When the robot crosses a step, the edge pushes the lower run of its track up against the hull. Give each chain something to slide on there.

The datum is the floor's underside, midway between the two track wheels, with x along the chain. The chain is ANSI 40, 14 mm wide over its plates. The edges of its inner link plates, 1.5 mm thick, pass 8.9 mm below the floor. The wheels' teeth leave x = ±209 free. The floor has M4 clearance holes at x = ±150, with threads in the bulkheads above. It is 3 mm thick, and under the chains it ends at x = ±156.

With the whole weight on one track, a single guide takes 460 N, possibly on one link. The chain runs at up to 0.8 m/s, unlubricated, in dust and gravel. Make four a year.

The chain must slide dry on something softer than itself that is cheap to replace, so I take HDPE strip, 16 x 8 mm. It is sawn to length, drilled and counterbored, with no other machining but one milled slot.

At 8 mm thick it leaves 0.9 mm over the chain, which therefore runs free until a step pushes it up, as long as the strip lies flat. The strip is 2 mm wider than the chain. If one inner link takes all 460 N, its two plates press on 2 x 1.5 x 12.7 = 38 mm², or 12 MPa. HDPE bears that for the moments it lasts.

The strip is 344 mm long, which takes it 16 mm past the floor at each end, and both ends are sawn at 45°, so the links ride up a ramp instead of catching an edge. Two M4x12 button-head screws hold it through the floor, with 6 mm of thread in the bulkheads. Countersunk heads would lie flush with the sliding face, partly over the link plates, and the first wear would set the chain on steel. Both holes are therefore counterbored, 8 mm wide and 5 mm deep, and the heads, 2.2 mm high, lie 2.8 mm under the face.

Two round holes would pin the strip at both ends: warmed by 30 °C, it grows by 300 x 30 x 0.00015 = 1.4 mm between them, and would bow down onto the chain. One hole is therefore a slot, 4 mm longer along x, with its counterbore. From the middle of the slot the strip can grow or shrink by 2 mm, which is enough for 44 °C either way. Both screws go in on threadlocker, and the one in the slot is tightened only lightly, so that the strip can slide under its head. The guide must be changed once the chain has worn 2 mm into it, which leaves 0.8 mm over the heads.

CAD program (OpenSCAD, mm):

```openscad
// Chain guide, drawn upside down: z = 0 is the floor's underside, and z points down toward the chain.

$fn = 96;
eps = 0.01;

CLEARANCE = 4.5;  // M4
CAP_HEAD = 7;  // ISO 4762, M4
BULKHEAD_X = 150;
BULKHEAD_T = 8;
SPONSON_X = BULKHEAD_X + BULKHEAD_T / 2;
GUIDE_W = 16;
GUIDE_T = 8;
GUIDE_END = SPONSON_X + 18;
GUIDE_RECESS = 5;  // sinks the button heads 2.8 under the sliding face
GUIDE_TRAVEL = 4;  // lets the strip grow and shrink


module slot(travel, width, depth) {
    hull()
        for (x = [-travel / 2, travel / 2])
            translate([x, 0, -depth])
                cylinder(d = width, h = depth + eps);
}


// A counterbored hole down from z = 0, drawn out along x by the travel.
module counterbored(travel = 0) {
    slot(travel, CLEARANCE, GUIDE_T + eps);
    slot(travel, CAP_HEAD + 1, GUIDE_RECESS);
}


difference() {
    rotate([90, 0, 0])
        linear_extrude(GUIDE_W, center = true)
            polygon([
                [-GUIDE_END, 0],
                [GUIDE_END, 0],
                [GUIDE_END - GUIDE_T, GUIDE_T],
                [GUIDE_T - GUIDE_END, GUIDE_T]
            ]);

    translate([-BULKHEAD_X, 0, GUIDE_T])
        counterbored();
    translate([BULKHEAD_X, 0, GUIDE_T])  // the same hole, drawn out to a slot
        counterbored(GUIDE_TRAVEL);
}
```
